Three planetary stages of a small actuator run one behind the other inside this fixed internal gear. In every stage three planets of 17 teeth, module 0.6, 20 degrees, unshifted, circle a 13-tooth sun at a radius of 9.2 mm. From the front face the planets occupy 0.4 to 7.4, 10.6 to 13.6 and 16.8 to 19.8 mm, and a washer closes the stack at 19.9 mm. Around it is an aluminium case with a 32.5 mm bore and a wall of 1.45 mm, which warms by some 70 K. The gear must pass about 6 Nm into that case without turning in it. We need 4,000 a year.

All three stages share the same planets' teeth and orbit, so a single profile can serve them: 13 + 2 x 17 = 47 teeth, constant over 19.9 mm. The ring is turned from heat-treated 42CrMo4 tube, and one broach passes right through it.

The 9.2 mm orbit is 0.2 mm more than standard gears of these numbers would have, so the ring's teeth are shifted by 0.35 of a module. The tips lie on 27.6 mm and the roots on about 30.1 mm. Gaps are 0.03 mm wide of nominal for running play.

The outside is 32.58 mm, 0.08 mm over the case's bore, so it presses in. Warming by 70 K takes about 12e-6 x 32.5 x 70 = 0.027 mm of that grip. The rest should hold about 20 Nm, at an assumed friction of 0.1, and a knurl on the rear 6 mm backs it up. About 1.2 mm of steel remains under the roots. A 0.3 mm chamfer leads the front edge in.

The model, in CadQuery:

```python
"""Ring gear. The knurl on its rear 6 mm is not drawn."""

import math
import cadquery as cq


def polar(r, *angles):
    return [(r * math.cos(math.radians(a)), r * math.sin(math.radians(a))) for a in angles]


LEAD = 0.3  # lead-in chamfer
NOSE_SEAT_Z = 15.75
NOSE_BUSH_L = 2
MODULE = 0.6
ANNULUS = 47
SHIFT = 0.35
BACKLASH = 0.03
ANNULUS_TIP_D = 27.6
ANNULUS_D = 32.5
ANNULUS_GRIP = 0.08
CASE_Z = NOSE_SEAT_Z + NOSE_BUSH_L
BEARING_W = 5
BEARING_Z = CASE_Z
BEARING_SPAN = 11.35
REAR_BEARING_Z = BEARING_Z + BEARING_SPAN
SHOULDER_Z = REAR_BEARING_Z + BEARING_W
FLANGE_Z = SHOULDER_Z + 0.5
FLANGE_T = 6
FLANGE_END = FLANGE_Z + FLANGE_T
FRONT_WASHER_T = 0.3
FLOAT = 0.1
INNER_W, OUTPUT_W = 3, 7  # planets of the two inner stages, and of the output stage
CARRIER_T = 3
STAGE_3_Z = FLANGE_END + FRONT_WASHER_T + FLOAT
CARRIER_2_Z = STAGE_3_Z + OUTPUT_W + FLOAT
STAGE_2_Z = CARRIER_2_Z + CARRIER_T + FLOAT
CARRIER_1_Z = STAGE_2_Z + INNER_W + FLOAT
STAGE_1_Z = CARRIER_1_Z + CARRIER_T + FLOAT
ANNULUS_END = STAGE_1_Z + INNER_W + FLOAT
ANNULUS_L = ANNULUS_END - FLANGE_END


def flank(teeth, shift, thinning, r0, r1, count=5):
    """Points (radius, angle from the tooth's middle) of a 20 degree involute."""
    alpha, pitch_r = math.radians(20), MODULE * teeth / 2
    base = pitch_r * math.cos(alpha)
    half = (MODULE * (math.pi / 2 + 2 * shift * math.tan(alpha)) - thinning) / (2 * pitch_r) + math.tan(alpha) - alpha
    first, last = (math.sqrt(max(r / base, 1) ** 2 - 1) for r in (r0, r1))
    rolls = [math.sqrt(first**2 + (last**2 - first**2) * k / (count - 1)) for k in range(count)]
    return [(base * math.hypot(1, t), math.degrees(half - t + math.atan(t))) for t in rolls]


def annulus_gaps(count):
    """Both flanks of each gap of the ring gear; one gap lies on x."""
    side = flank(ANNULUS, SHIFT, -BACKLASH, ANNULUS_TIP_D / 2, MODULE * (ANNULUS / 2 + SHIFT + 1.25), count)
    return [[[polar(r, k * 360 / ANNULUS + way * a)[0] for r, a in side][::-way] for way in (-1, 1)] for k in range(ANNULUS)]


def make_ring_gear():
    gaps = annulus_gaps(3)
    bore = cq.Workplane("XY").moveTo(*gaps[-1][1][-1])
    for rising, falling in gaps:
        bore = (
            bore.lineTo(*rising[0])
            .threePointArc(*rising[1:])
            .lineTo(*falling[0])
            .threePointArc(*falling[1:])
        )
    bore = bore.close().extrude(ANNULUS_L)
    return (
        cq.Workplane("XY")
        .circle((ANNULUS_D + ANNULUS_GRIP) / 2)
        .extrude(ANNULUS_L)
        .faces("<Z")
        .edges()
        .chamfer(LEAD)
        .faces(">Z")
        .edges()
        .chamfer(0.2)
        .cut(bore)
    )


result = make_ring_gear()
```
